What a robot's user bolts the gripper to. Levels are measured back from the tool face.

- Tool side, to ISO 9409-1-50-4-M6: outside ⌀63, centring bore ⌀31.5, four M6 on ⌀50, one 6 mm dowel hole on the same circle.
- Robot side: a reducer's output, ⌀31, face at 13 mm, with six M4 threads on ⌀23 and a 3 mm dowel between two of them.
- The reducer's fixed case, ⌀56, starts 2.5 mm behind that output face. Its flange screws have heads on ⌀65 that begin at 29 mm.
- The wrist's rim, inside ⌀74, begins at 22 mm.
- Load: 10 kg with its centre 134 mm ahead of the face, and 30 Nm peak about the axis.
- Tools are changed often; grinding dust and weld spatter reach the part.
- Turns ±360°. At 0° a 3 mm gauge blade drops into a notch in the wrist's rim and one in the flange's, both 90° clockwise from the 6 mm dowel hole, seen from the tool.

The tool side is fixed by the standard, so the design lies in what joins it to the reducer. The flange is turned from both sides in stainless steel 303, which needs no paint on a face that tools are bolted to again and again. The holes follow on the mill.

The centring bore is 10 mm deep. Its 3 mm floor takes the six M4 screws from the tool side. Their heads span 23 + 7 = 30 mm, inside the ⌀31.5 bore, and stand 4 mm high, which leaves 6 mm for a tool's spigot. A recess 1.5 mm deep at the back centres the flange on the reducer's output.

A skirt reaches back to 27.5 mm. It runs 0.7 mm outside the fixed case, enters the wrist's rim by 5.5 mm and stops 1.5 mm short of the screw heads, so dust has no straight way to the reducer's seam. The M6 threads are blind, 9 mm deep.

The part in FreeCAD (millimetres):

```python
"""Tool flange."""

import math
import FreeCAD as App
import Part
from FreeCAD import Vector

PITCH = {6: 1}
CLEAR = {4: 4.5}


def circle(d, count, start=0):
    return [(d / 2 * math.cos(a), d / 2 * math.sin(a)) for k in range(count) for a in [math.radians(start + 360 * k / count)]]


ZERO_W = 3
OUT_DOWEL_D = 3  # it clocks a link on a strain wave unit's output

# WAVE14
WAVE_OUT_D = 31
WAVE_BODY_D = 56
WAVE_OUT_PCD = 23
WAVE_OUTS = 6

# ISO 9409-1-50-4-M6
TOOL_D = 63
TOOL_T = 13
TOOL_SKIRT = 13
TOOL_CENTRING = 31.5
TOOL_DEEP = 10
TOOL_PCD = 50
TOOL_DOWEL = 6
TOOL_RECESS = 1.5

NOTCH_R = TOOL_D / 2 - 1
NOTCH_DEPTH = 14


def turned(profile):
    """The solid that a half section of (radius, level) sweeps about the Z axis."""
    points = [Vector(r, 0, z) for r, z in profile]
    face = Part.Face(Part.makePolygon(points + points[:1]))
    return face.revolve(Vector(0, 0, 0), Vector(0, 0, 1), 360)


def drills(spots, d, depth, kind="plain", level=0):
    """What the drills and taps take out, upwards from a level. Threads stand at their major diameter."""
    profile = [(0, -1), (d / 2, -1), (d / 2, depth + 0.5), (0, depth + 0.5)]
    if kind in ("tapped", "dowel"):
        r = (d - (PITCH[d] if kind == "tapped" else 0.2)) / 2
        drilled = depth + (2.5 * PITCH[d] if kind == "tapped" else 1.5)
        profile[2:] = [(d / 2, depth), (r, depth), (r, drilled), (0, drilled + 0.36 * r)]
    tool = turned(profile)
    return [tool.translated(Vector(x, y, level)) for x, y in spots]


TOOL_TOP = TOOL_T + TOOL_RECESS + TOOL_SKIRT
TOOL_OUTSIDE = [(TOOL_D / 2 - 0.5, 0), (TOOL_D / 2, 0.5), (TOOL_D / 2, TOOL_TOP - 0.3), (TOOL_D / 2 - 0.3, TOOL_TOP)]
TOOL_INSIDE = [(TOOL_CENTRING / 2 + 0.5, 0), (TOOL_CENTRING / 2, 0.5), (TOOL_CENTRING / 2, TOOL_DEEP), (6, TOOL_DEEP), (6, TOOL_T),
               (WAVE_OUT_D / 2, TOOL_T), (WAVE_OUT_D / 2, TOOL_T + TOOL_RECESS - 0.3),
               (WAVE_OUT_D / 2 + 0.3, TOOL_T + TOOL_RECESS), (WAVE_BODY_D / 2 + 0.7, TOOL_T + TOOL_RECESS),
               (WAVE_BODY_D / 2 + 0.7, TOOL_TOP)]

holes = drills(circle(TOOL_PCD, 4, 45), 6, 9, "tapped")
holes += drills([(TOOL_PCD / 2, 0)], TOOL_DOWEL, 8, "dowel")
holes += drills(circle(WAVE_OUT_PCD, WAVE_OUTS, 180 / WAVE_OUTS), CLEAR[4], TOOL_T - TOOL_DEEP, level=TOOL_DEEP)
# Midway between two screws of a strain wave unit's output.
holes += drills([(-WAVE_OUT_PCD / 2, 0)], OUT_DOWEL_D, TOOL_T - TOOL_DEEP, "reamed", TOOL_DEEP)

# A zero notch in the rim of the joint's face. Its round bottom lies at the radius NOTCH_R.
notch = Part.makeCylinder(ZERO_W / 2, NOTCH_DEPTH + 1, Vector(0, NOTCH_R + ZERO_W / 2, -1))

flange = turned(TOOL_OUTSIDE + TOOL_INSIDE[::-1])
flange = flange.cut(holes + [notch])

result = flange
Part.show(result)
```
